- Seals the joint between a removable steel connector panel and the cast base of a welding robot.
- The panel is 232 × 130 mm with 8 mm corners, flat and 4 mm thick.
- The machined face of the casting has an opening of 204 × 102 mm with 12 mm corners, on the same centre.
- Six M5 screws clamp the joint. From the centre they lie at (±109, ±58) and (0, ±58) mm.
- Plugs and cables pass through the opening, which must stay free.
- Grinding dust, fume and some oil reach the joint. The panel comes off now and then for service.
- 400 a year.

The joint is flat and its screws stand up to 116 mm apart, so the seal has to be soft enough to close between them. I use 1 mm NBR sheet, which resists oil, and let the screws squeeze it to about 0.8 mm.

The outline follows the panel and the window follows the casting's opening, so the rubber covers the whole 14 mm land and nothing hangs into the cable way. The 5.5 mm screw holes sit in the middle of that land, with 4.25 mm of rubber on either side. At the outer corners 3.8 mm is left, the narrowest strip.

Sheet is cut by laser straight from the drawing. At 400 a year a cutting die would save little, and a moulded profile would need a groove in the casting.

The model, in CadQuery:

```python
"""Panel gasket."""

import cadquery as cq


def corners(wide, high, x=0.0, y=0.0):
    return tuple((x + i * wide / 2, y + j * high / 2) for i, j in ((1, 1), (-1, 1), (-1, -1), (1, -1)))


def outline(wide, high, radius, thick):
    return cq.Workplane("XY").rect(wide, high).extrude(thick).edges("|Z").fillet(radius)


CLEARANCE = {3: 3.4, 4: 4.5, 5: 5.5, 6: 6.6, 8: 9, 10: 11, 12: 13.5}
GASKET = 1

BOX_WINDOW = (204, 102, 12)
PANEL_SIZE = (232, 130, 8)
PANEL_SCREWS = (*corners(218, 116), (0, 58), (0, -58))

holes = cq.Workplane("XY").pushPoints(PANEL_SCREWS).circle(CLEARANCE[5] / 2).extrude(GASKET)

result = outline(*PANEL_SIZE, GASKET).cut(outline(*BOX_WINDOW, GASKET)).cut(holes)
```
